A circuit board in a drive tray is pushed down by the thumb and then held by a sprung latch behind it; this piece protects the board's top edge at that place. From the middle of that edge, the board is 2.4 mm thick and has two windows, 4 mm wide, centred 10 mm to either side and open from 4.9 to 7.5 mm below the edge. The latch's arm, 11 mm wide, rises against the board's back, and its hook reaches 1.4 mm forward over the board, 2 mm above the edge. Drives come to within 3.1 mm of the board's front. There are two such places on each tray, so 40,000 a year.

The thumb needs something broader than a board edge, and the hook needs a smooth top to ride over. A PC-ABS moulding 50 mm long gives both. Its top is 1.5 mm thick, which leaves 0.5 mm of play under the hook. At the front a curved rib rises 2 mm more for the thumb. At the back the top is cut away over 14 mm, so that the latch's arm can pass.

Legs 1.1 mm thick straddle the board and stand 1.2 mm out of its face, clear of the drives. The two front legs carry 0.7 mm barbs that snap 0.6 mm into the windows. With 0.2 mm of play to use up, each leg bends 0.5 mm over 5.2 mm, a strain of 1.5 × 1.1 × 0.5 / 5.2², about 3 %. That is high, so the cap is meant to be fitted once. Openings in the top let the mould reach the barbs without a slide.

The part in OpenSCAD (millimetres):

```openscad
// Edge cap. Clips on the backplane's top edge; the thumb seats the board by its rib.

$fn = 96;

DRAFT = 0.6;
BOARD_T = 2.4;
LATCH_W = 11;
CAP_X = 25;
CAP_T = 1.5;
CAP_LIP = 1.1;
CAP_LEG = 7;
CAP_SNAPS = [-10, 10];
CAP_BARB_Z = -5.2;

inside = BOARD_T / 2 + 0.1;
outside = inside + CAP_LIP;
notch = LATCH_W / 2 + 1.5;
eps = 0.01;

module cap() {
    linear_extrude(CAP_T)
        polygon([
            [CAP_X, -outside], [CAP_X, outside], [notch, outside], [notch, BOARD_T / 2],
            [-notch, BOARD_T / 2], [-notch, outside], [-CAP_X, outside], [-CAP_X, -outside],
        ]);
}

module lips() {
    for (span = [
        [-CAP_X, CAP_SNAPS[0] - 4],
        [CAP_SNAPS[0] + 4, CAP_SNAPS[1] - 4],
        [CAP_SNAPS[1] + 4, CAP_X],
    ])
        translate([span[0], -outside, -2])
            cube([span[1] - span[0], CAP_LIP, 2]);
}

module leg() {
    width = 5;
    inset = CAP_LEG * tan(DRAFT);
    mirror([0, 0, 1])
        linear_extrude(CAP_LEG, scale = [1 - 2 * inset / width, 1 - 2 * inset / CAP_LIP])
            square([width, CAP_LIP], center = true);
}

module barb() {
    rotate([90, 0, 90])
        linear_extrude(2.5, center = true)
            polygon([
                [-inside - 0.3, CAP_BARB_Z], [0.7 - inside, CAP_BARB_Z],
                [0.7 - inside, CAP_BARB_Z - 0.3], [-inside - 0.3, -CAP_LEG],
            ]);
}

module window() {
    translate([-1.5, -inside - 0.1, -eps])
        cube([3, inside - 0.1, CAP_T + 2 * eps]);
}

module rib() {
    half = 6;
    rise = 1.2;
    r = (half * half + rise * rise) / (2 * rise);
    sweep = asin(half / r);
    steps = 24;
    translate([0, -inside, 0])
        rotate([90, 0, 0])
            linear_extrude(CAP_LIP)
                polygon([
                    [-half, CAP_T],
                    for (i = [0:steps])
                        let (a = sweep * (2 * i / steps - 1))
                            [r * sin(a), CAP_T + 2 - r + r * cos(a)],
                    [half, CAP_T],
                ]);
}

union() {
    difference() {
        cap();
        for (x = CAP_SNAPS)
            translate([x, 0, 0]) window();
    }

    // lips, clear of the legs that spring
    lips();

    // legs
    for (x = CAP_SNAPS, side = [-1, 1])
        translate([x, side * (inside + outside) / 2, 0]) leg();

    for (x = CAP_SNAPS)  // barb under a window
        translate([x, 0, 0]) barb();

    rib();
}
```
